Above a mower's spinning knives hangs a carrier whose underside is open, 200 mm wide, from 103 ahead of the crankshaft to 319 behind. It needs a cover that also keeps cuttings and stones from coming up through the deck. Datum: crankshaft axis and the carrier's underside. M6 threads are at ±81 mm, 35 ahead, 115 and 275 behind. A 44 mm hub passes through the middle. The knives sweep a 549 mm circle with edges 48.5 below; the highest turning bolt ends come to 6.5 below. The mower's side walls are 297 from the middle, and a crossbar lies 290 ahead. Grass comes in at the front and leaves at the rear; chain curtains hang across both ends of the mower. Wet, with stones striking; 600 a year.

Only 6.5 mm lies between the carrier and the turning bolt ends, so the cover must be thin and flat there. A 2 mm DC01 sheet leaves 4.5 mm.

Round a circular cutter I choose an octagon, 572 mm across its flats, because a press brake can fold its sides straight from a laser-cut blank. The knives' tips stay 9.5 mm inside its walls, and the walls stay 11 mm inside the mower's sides.

The four side skirts reach 53 mm down, 4.5 mm below the edges, to catch what flies sideways. Alone they would miss some of it: they end 2.8 mm short of each inner corner, and at the corner between the two skirts of each side small stones could fly through a slit 5.2 mm wide. So each of these two corners has a strip of the same sheet, 20 mm wide and 49 mm long, folded by 45° along its middle and welded in from the inside. It reaches up to the skirts' bends, and the weld fills the last 2 mm under the flat. The knives' tips pass 27 mm inside it. The three front sides have lips of only 20 mm, so that grass reaches the knives standing. The rear has none, so the cuttings leave.

A tail 200 mm wide runs back to close the carrier. The hub gets a 50 mm hole, the screws 6.6 mm holes, and two 8 mm holes drain the tail.

The part in CadQuery (millimetres):

```python
"""Hood. About the crankshaft: skirts at the sides, lips where the grass comes in, and open behind.

Z runs up from the ground, and the carrier's underside is at 99; ahead is -Y. CARRIER_Y and HOOD_SCREWS count from 15 ahead of the crankshaft.
"""

from math import cos, radians, tan
import cadquery as cq

SIDES = (1, -1)
HEAVY = 5
CLEAR = {3: 3.4, 4: 4.5, 5: 5.5, 6: 6.6, 8: 9, 10: 11}
CRANK_Y = 15
CARRIER_Y = (-88, 334)
CHEEK_X = 95
HOOD_R, HOOD_T, HOOD_Z, HOOD_SKIRT_Z, HOOD_LIP_Z = 286, 2, 97, 46, 79  # an octagon over the cutter, which shuts the opening off from it
HOOD_TOP, HOOD_SCREWS = HOOD_Z + HOOD_T, [(side * 81, y) for side in SIDES for y in (-20, 130, 290)]
BLADE_HUB_D = 44

flat, wall = HOOD_R - 2 * HOOD_T, HOOD_R - HOOD_T / 2
half_bend = radians(22.5)


def skirt(low):
    """A sheet bent down from the top's edge, on the +X side."""
    bend_z = HOOD_TOP - 2 * HOOD_T
    return (
        cq.Workplane("XZ")
        .moveTo(flat - 10, HOOD_TOP)
        .lineTo(flat, HOOD_TOP)
        .tangentArcPoint((HOOD_R, bend_z), relative=False)
        .lineTo(HOOD_R, low)
        .lineTo(HOOD_R - HOOD_T, low)
        .lineTo(HOOD_R - HOOD_T, bend_z)
        .tangentArcPoint((flat, HOOD_Z), relative=False)
        .lineTo(flat - 10, HOOD_Z)
        .close()
        .extrude(flat * tan(half_bend) - HOOD_T, both=True)
    )


length = CARRIER_Y[1] - CRANK_Y
tongue = (
    cq.Workplane("XY", origin=(0, length / 2, HOOD_Z))
    .box(2 * (CHEEK_X + HEAVY), length, HOOD_T, centered=(True, True, False))
    .edges("|Z")
    .fillet(8)
)
hood = (
    cq.Workplane("XY", origin=(0, 0, HOOD_Z))
    .polygon(8, 2 * flat / cos(half_bend))
    .extrude(HOOD_T)
    .rotate((0, 0, 0), (0, 0, 1), 22.5)
    .union(tongue)
)
for angles, low in (((0, 45, 135, 180), HOOD_SKIRT_Z), ((225, 270, 315), HOOD_LIP_Z)):
    for angle in angles:
        hood = hood.union(skirt(low).rotate((0, 0, 0), (0, 0, 1), angle))

# a folded strip, welded in under the bends, closes the corner between the two skirts
inner = wall - HOOD_T
corner = inner * tan(half_bend)
bend_x, bend_y = inner - 1.5 * HOOD_T, corner - 1.5 * HOOD_T * tan(half_bend)
end_x, end_y = inner - 7.1, corner + 7.1
c = cos(radians(45))
strip = (
    cq.Workplane("XY", origin=(0, 0, HOOD_SKIRT_Z))
    .moveTo(inner + HOOD_T / 2, corner - 10)
    .lineTo(inner + HOOD_T / 2, bend_y)
    .tangentArcPoint((bend_x + 2 * HOOD_T * c, bend_y + 2 * HOOD_T * c), relative=False)
    .lineTo(end_x + HOOD_T / 2 * c, end_y + HOOD_T / 2 * c)
    .lineTo(end_x - HOOD_T / 2 * c, end_y - HOOD_T / 2 * c)
    .lineTo(bend_x + HOOD_T * c, bend_y + HOOD_T * c)
    .threePointArc(
        (bend_x + HOOD_T * cos(half_bend), bend_y + HOOD_T * cos(3 * half_bend)),
        (inner - HOOD_T / 2, bend_y),
    )
    .lineTo(inner - HOOD_T / 2, corner - 10)
    .close()
    .extrude(HOOD_Z - HOOD_T - HOOD_SKIRT_Z)
)
hood = hood.union(strip).union(strip.mirror("YZ"))

top = cq.Workplane("XY", origin=(0, 0, HOOD_Z))
hood = (
    hood.cut(top.circle((BLADE_HUB_D + 6) / 2).extrude(HOOD_T))
    .cut(top.pushPoints([(x, y - CRANK_Y) for x, y in HOOD_SCREWS]).circle(CLEAR[6] / 2).extrude(HOOD_T))
    .cut(top.pushPoints([(side * 50, length - 16) for side in SIDES]).circle(8 / 2).extrude(HOOD_T))  # drains
)

result = hood
```
